Please design the block that ties the needle head of a stator winding machine to its drive belt. A separate toothed plate will press the belt on to it.

The upright belt is 30 mm wide. Its band is 2.4 mm thick, and the 3.4 mm teeth stand on top of that. It runs edge-on to the rear face of the head plate, with its middle 27 mm behind that face. Two M6 screws come through the head plate, 12 mm above and below the block's centre, 9 mm outward from the belt's smooth side. The toothed plate has four M4 screws, 21.5 mm to either side of the belt's middle and 20 mm above and below centre.

A fixed wall stands 62 mm behind the head plate. A rail block begins 40 mm outward from the belt's smooth side.

The belt pulls up or down with 1050 N at peak, reversing at every stroke. 30 machines a year, one block in each.

The belt pulls 27 mm away from the head plate, so the block must resist tipping as well as sliding. It is therefore 60 mm high. Tipping about its lower edge, the upper M6 takes 1050 x 27 x 42 / (42² + 18²) = 570 N, which is little for that size. The M6 threads are 14 mm deep.

The block moves with the head, so it is aluminium 6061-T6, milled from plate. It is 54 mm deep, which leaves 8 mm to the wall, and 20.4 mm thick.

A recess 32 mm wide and 2.4 mm deep takes the belt's band with 1 mm to spare on each side. Its depth equals the band's thickness. The toothed plate thus seats on the 11 mm lands beside the belt and doesn't crush it, and the teeth carry the pull. The four M4 threads go right through the lands, so the belt can be clamped from its toothed side after the block is in place.

The model, in CadQuery:

```python
"""Belt block."""

import math
import cadquery as cq


def pair(half, middle=0):
    return (middle - half, middle + half)


PITCH = {3: 0.5, 4: 0.7, 5: 0.8, 6: 1, 8: 1.25, 10: 1.5, 12: 1.75, 16: 2}
CORE = {3: 2.5, 4: 3.3, 5: 4.2, 6: 5, 8: 6.8, 10: 8.5, 12: 10.2, 16: 14}
DRILL_POINT = 140
STROKE_BELT_W = 30
STROKE_BELT_T = 2.4
CLAMP_L = 60
CLAMP_W = 54
CLAMP_T = 18
CLAMP_FIXINGS, CLAMP_SCREWS = pair(12), ((5.5, 48.5), pair(20))


def tap(size, depth):
    """The cutter for one blind tapped hole, drilled three pitches deeper than its thread."""
    core = CORE[size] / 2
    drilled = depth + 3 * PITCH[size]
    tip = drilled + core / math.tan(math.radians(DRILL_POINT / 2))
    return (
        cq.Workplane("XY")
        .polyline([(0, 0), (size / 2, 0), (size / 2, depth), (core, depth), (core, drilled), (0, tip)])
        .close()
        .revolve(360, (0, 0), (0, 1))
    )


piece = (
    cq.Workplane("XY", origin=(-STROKE_BELT_T, 0, -CLAMP_L / 2))
    .box(CLAMP_T + STROKE_BELT_T, CLAMP_W, CLAMP_L, centered=False)
)
belt = (
    cq.Workplane("XY", origin=(-STROKE_BELT_T, CLAMP_W / 2, 0))
    .box(STROKE_BELT_T, STROKE_BELT_W + 2, CLAMP_L, centered=(False, True, True))
)
piece = piece.cut(belt)

for z in CLAMP_FIXINGS:
    piece = piece.cut(tap(6, 14).translate((CLAMP_T / 2, 0, z)))

screws = (
    cq.Workplane("YZ", origin=(-STROKE_BELT_T, 0, 0))
    .pushPoints([(y, z) for y in CLAMP_SCREWS[0] for z in CLAMP_SCREWS[1]])
    .circle(4 / 2)
    .extrude(CLAMP_T + STROKE_BELT_T)
)
result = piece.cut(screws)
```
